A steel box on a mower holds batteries and motor drivers, and a fan cools them. This piece closes the upper right end of the box and carries the fan. Datum: lower front edge of the box, x forward, z up.

- Space to close: front wall's inner face at x = -2, rear wall's at x = -254, ledge below at z = 137.
- Lid's underside: level at z = 300 back to x = -136.5, then falling at 45 degrees to the rear wall.
- Fan: 120 mm square, 171 g, inside the box, centre at x = -86, z = 221. Four M4 screws 105 mm apart. Bore 115.6 mm. Its blades begin 5.4 mm behind the sheet.
- Air must pass, but no finger (12 mm) may reach the rotor.
- The joint to walls and ledge must keep out splashes.
- Rain, dust, vibration; 300 a year.

The walls around it already give the box its stiffness, and the fan weighs little. A flat 2 mm sheet of DC01 will do, welded along its edges to close the joints. It needs no folds.

The outline follows the space: 252 mm long, 163 mm high, with the rear corner cut at 45 degrees under the lid.

A separate guard would be one more piece to buy and screw on, so the laser cuts the grille into the sheet. Twelve slots that widen outward to 11.8 mm would be quicker to cut. That is just under a finger's 12, but a fingertip tapers and still goes in: ISO 13857 asks for 100 mm behind slots this wide, and the blades are 5.4 mm behind the sheet. So the grille has round 6 mm holes, for which 5 mm is enough. Set 8 mm apart in staggered rows, with one at the fan's centre, 163 of them fit inside the fan's bore and open about 46 cm². At least 2 mm of steel is left between neighbours, so the grille stays firm. Four 4.5 mm holes take the fan's screws.

The part in CadQuery (millimetres):

```python
"""Fan side, drawn flat: x is the brief's x, y is its z, and the outer face looks to +z. The sheet's middle lies on z = 0."""

import math
import cadquery as cq

CLEAR = {3: 3.4, 4: 4.5, 5: 5.5, 6: 6.6, 8: 9, 10: 11, 12: 13.5}  # clearance holes
SHEET = 2
BOX_L = 256
BOX_H = 302
LEDGE_Z = 137
LID_FLAT = 138
LID_KNEE_Z = BOX_H - (BOX_L + SHEET - LID_FLAT)
FAN_AT, GRILLE_HOLE, GRILLE_STEP = (-86, 221), 6, 8  # round holes this wide keep fingers off blades 5 mm behind them


def outline(*points):
    """A polygon; a third number rounds that corner."""
    corners = [p[:2] for p in points]
    shape = cq.Sketch().polygon(corners + corners[:1])
    for x, y, r in [p for p in points if len(p) == 3]:
        shape = shape.reset().vertices(cq.selectors.NearestToPointSelector((x, y, 0))).fillet(r)
    return shape.reset()


def grille():
    """The middles of the grille's holes, from the fan's centre: staggered rows that fill the fan's bore."""
    reach = round(FAN_BORE / GRILLE_STEP)
    spots = [(GRILLE_STEP * (i + j / 2), GRILLE_STEP * j * math.sqrt(3) / 2) for i in range(-reach, reach + 1) for j in range(-reach, reach + 1)]
    return [spot for spot in spots if math.hypot(*spot) + GRILLE_HOLE / 2 < FAN_BORE / 2]


def gable():
    """The outline under the lid."""
    top, rear = BOX_H - SHEET, SHEET - BOX_L
    return outline((-SHEET, LEDGE_Z), (-SHEET, top, 3), (1.5 - LID_FLAT, top, 4), (rear, LID_KNEE_Z + 0.5, 4), (rear, LEDGE_Z))


def make_fan_side():
    return (
        cq.Workplane("XY")
        .placeSketch(gable())
        .extrude(SHEET / 2, both=True)
        .faces(">Z")
        .workplane(origin=(*FAN_AT, 0))
        .pushPoints(grille())
        .circle(GRILLE_HOLE / 2)
        .cutThruAll()
        .rarray(FAN_P, FAN_P, 2, 2)
        .circle(CLEAR[4] / 2)
        .cutThruAll()
    )


FAN_P, FAN_BORE = 105, 115.6

result = make_fan_side()
```
